Eight phosphor bronze springs of an RJ45 socket must be held at 1.02 mm pitch as one insert, of which 1.2 million are needed a year. Heights are from the port's middle line, depths from the circuit board's face. The spring legs, 0.7 mm wide and 0.45 thick, stand 6.7 mm up; below 3.2 mm depth they narrow to 0.48 mm tails, and every second tail is cranked to 7.9 mm up between 0.3 and 2.5 mm depth. Beyond the root the legs must flex freely up to 15.2 mm depth, each under as much as 1.8 N. The insert slides from the board's side into a slot 16 mm deep, 5.3 to 7.3 mm up, 11.9 mm wide at its inner end and drafted 0.5° a side; at the board a notch 9.6 mm wide and 3.7 deep opens it up to 9.0 mm. The board then closes the slot.

Moulding glass-filled PBT round the springs fixes all eight in one shot; at this number, threading them in singly is out of the question. The mould parts in the plane of the legs, and steps up 1.2 mm at each cranked tail to close round it.

The foot is 9.4 mm wide, 3.6 high and 3.6 deep. That is enough to bury the cranks and the shoulders where the strip widens, so a spring can neither turn nor slide toward the board. The cranks also keep their springs from being drawn out the other way; the four straight springs have only the plastic's grip against that until their tails are soldered, so the insert must not be lifted or pulled by its springs before then. It covers the outer legs by 0.8 mm and the cranked tails by 0.9 mm.

Above the foot only two rails remain, 8.8 mm apart, and the legs flex between them with 0.5 mm to spare at each side. The rails are 15.8 mm long and keep the insert square in its slot. They taper with the slot, with 0.1 mm of play a side. Four small crush ribs, at 2 and 14 mm depth, bridge that play and bite 0.1 mm, which centres the insert and holds it until the board shuts it in.

The model, in FreeCAD:

```python
"""Contact holder. A foot moulded round eight springs, with two rails that are pressed into the housing's slot."""

from math import cos, radians, sin, tan
import FreeCAD as App
import Part
from FreeCAD import Vector

DRAFT = 0.5  # of the mouldings' tall walls
SLIP = 0.1
TAIL_L = 2.8  # from the board's near face
JACK = (90.2, 16.6)
PINS = 8
PIN_PITCH = 1.02
SPRING_W, SPRING_T, SPRING_R = 0.48, 0.45, 0.9
LEG_W, SHOULDER_Z, TAPER_L = 0.7, 2.6, 0.6  # leg is wider than tail
LEG_Y, NOSE_Z = 6.7, 13.8
CRANK, CRANK_Z, CRANK_ANGLE = 1.2, 0.7, 40  # staggers the even tails
HOLDER_W, HOLDER_L, HOLDER_Y, ROOF_Y = 11.7, 15.8, 5.4, 7.3  # its two rails lie against the housing's roof
FOOT, SPRING_WAY = (9.4, 3.6, 3.6), 8.8  # the foot grips the springs, which stand free between the rails
CRUSH_R, CRUSH_BITE, CRUSH_Z = 0.5, 0.1, (2, 14)  # ribs centre the holder and hold it in its slot


def row(count, pitch):
    """Evenly spaced places about zero."""
    return [(i - (count - 1) / 2) * pitch for i in range(count)]


PIN_X = row(PINS, PIN_PITCH)


def spring_leg(crank):
    """Middle line of a jack spring's leg, from the tail over the crank to the nose."""
    tail = Vector(0, LEG_Y + crank, -TAIL_L)
    nose = Vector(0, LEG_Y, NOSE_Z)
    if not crank:
        return Part.Wire([Part.LineSegment(tail, nose).toShape()])

    angle = radians(CRANK_ANGLE)
    radius = SPRING_R + SPRING_T / 2
    bend = radius * tan(angle / 2)  # from a corner to the ends of its arc
    dy, dz = bend * sin(angle), bend * cos(angle)
    mid_y, mid_z = radius * (1 - cos(angle / 2)), radius * sin(angle / 2)  # from an arc's upright end to its middle
    low = CRANK_Z - bend
    high = CRANK_Z + crank / tan(angle) + bend
    a = Vector(0, LEG_Y + crank, low)
    b = Vector(0, LEG_Y + crank - mid_y, low + mid_z)
    c = Vector(0, LEG_Y + crank - dy, CRANK_Z + dz)
    d = Vector(0, LEG_Y + dy, CRANK_Z + crank / tan(angle) - dz)
    e = Vector(0, LEG_Y + mid_y, high - mid_z)
    f = Vector(0, LEG_Y, high)
    line = [
        Part.LineSegment(tail, a),
        Part.Arc(a, b, c),
        Part.LineSegment(c, d),
        Part.Arc(d, e, f),
        Part.LineSegment(f, nose),
    ]
    return Part.Wire([part.toShape() for part in line])


def jack_spring(crank):
    """Strip from the solder tail, up through the holder to the nose."""
    side = SPRING_W / 2
    y, t = LEG_Y + crank, SPRING_T / 2
    corners = [(-LEG_W, y - t), (LEG_W, y - t), (LEG_W, y + t), (-LEG_W, y + t), (-LEG_W, y - t)]
    section = Part.makePolygon([Vector(px, py, -TAIL_L) for px, py in corners])
    strip = spring_leg(crank).makePipeShell([section], True, False)
    # narrow tail, wide leg
    edge = [(side, -TAIL_L), (side, SHOULDER_Z), (LEG_W / 2, SHOULDER_Z + TAPER_L), (LEG_W / 2, NOSE_Z)]
    outline = edge + [(-x, z) for x, z in reversed(edge)] + edge[:1]
    front = Part.Face(Part.makePolygon([Vector(x, 0, z) for x, z in outline]))
    return strip.common(front.extrude(Vector(0, JACK[1], 0)))


# The rails are true to size at the tip and widen by the draft toward the foot
grow = HOLDER_L * tan(radians(DRAFT))
half_w, half_t = HOLDER_W / 2, (ROOF_Y - HOLDER_Y) / 2
holder = Part.makeWedge(
    -half_w - grow, 0, -half_t - grow, -half_t, -half_w,
    half_w + grow, HOLDER_L, half_t + grow, half_t, half_w,
)
# the wedge narrows along its y, which is turned up to z
holder.Placement = App.Placement(
    Vector(0, (HOLDER_Y + ROOF_Y) / 2, 0), App.Rotation(Vector(1, 0, 0), 90)
)
holder = holder.cut(
    Part.makeBox(SPRING_WAY, JACK[1], HOLDER_L, Vector(-SPRING_WAY / 2, -JACK[1] / 2, FOOT[2]))
)
holder = holder.fuse(Part.makeBox(*FOOT, Vector(-FOOT[0] / 2, HOLDER_Y, 0)))

crush_places = [
    (s * (HOLDER_W / 2 + (HOLDER_L - z) * tan(radians(DRAFT)) + SLIP + CRUSH_BITE - CRUSH_R), z)
    for z in CRUSH_Z
    for s in (-1, 1)
]
for x, z in crush_places:
    holder = holder.fuse(
        Part.makeCylinder(CRUSH_R, ROOF_Y - HOLDER_Y, Vector(x, HOLDER_Y, z), Vector(0, 1, 0))
    )
holder = holder.removeSplitter()

# Pins 1, 3, 5 and 7 are straight; 2, 4, 6 and 8 have their tails in the second row
kinds = jack_spring(0), jack_spring(CRANK)
for i, x in enumerate(PIN_X):
    holder = holder.cut(kinds[i % 2].translated(Vector(x, 0, 0)))

result = holder.removeSplitter()
Part.show(result)
```
